Two hand knobs clamp the sliding rail of a tape track to its deck. This part sits under the deck and takes the thread of one knob.

- Deck: steel, 8 mm thick, with a slot 10 mm wide. Datum is the deck's underside.
- Knob screw: M6, its end 5.5 mm below the datum when clamped.
- A key on the rail fills the slot from 4 mm above the datum upward, and must not be touched.
- The nut travels 62.9 mm along the slot with the rail. The screw's axis comes within 16 mm of the slot's end, which is rounded to 5 mm radius.
- Slackening is half a turn of the knob. The nut must neither turn with the screw nor leave the slot. Nobody can reach it from above.
- Quantity: 300 a year, two in each machine.

A nut that can't be reached has to hold itself against turning, so it needs a tongue in the slot and shoulders under the deck. I mill both from one piece of S235 and blacken it.

The tongue is 9.4 mm wide and 20 mm long: loose enough to slide in the 10 mm slot, long enough to stop the nut after a degree or two. Its square ends stay 1 mm short of the slot's rounded end at the limit of travel. It stands 3 mm high, which leaves 1 mm to the key above. Half a turn lowers the nut by only 0.5 mm, so the tongue stays engaged.

The plate below is 24 x 20 x 6 mm and bears on 7 mm of deck at each side of the slot. The M6 thread runs through plate and tongue. The screw fills 8.5 mm of it and ends 0.5 mm inside, so no sharp end stands out below.

The model, in OpenSCAD:

```openscad
// T-nut.

$fn = 96;

TONGUE_W = 9.4;
T_NUT_SIZE = 24;
T_NUT_T = 6;
T_NUT_TONGUE = 3;
BORE_D = 6;
eps = 0.01;

module t_nut() {
    width = T_NUT_SIZE - 4;

    difference() {
        // T profile, extruded along y
        rotate([90, 0, 0])
            linear_extrude(width, center = true)
                polygon([
                    [-T_NUT_SIZE / 2, -T_NUT_T],
                    [T_NUT_SIZE / 2, -T_NUT_T],
                    [T_NUT_SIZE / 2, 0],
                    [TONGUE_W / 2, 0],
                    [TONGUE_W / 2, T_NUT_TONGUE],
                    [-TONGUE_W / 2, T_NUT_TONGUE],
                    [-TONGUE_W / 2, 0],
                    [-T_NUT_SIZE / 2, 0]
                ]);

        translate([0, 0, -T_NUT_T - eps])
            cylinder(d = BORE_D, h = T_NUT_T + T_NUT_TONGUE + 2 * eps);
    }
}

t_nut();
```
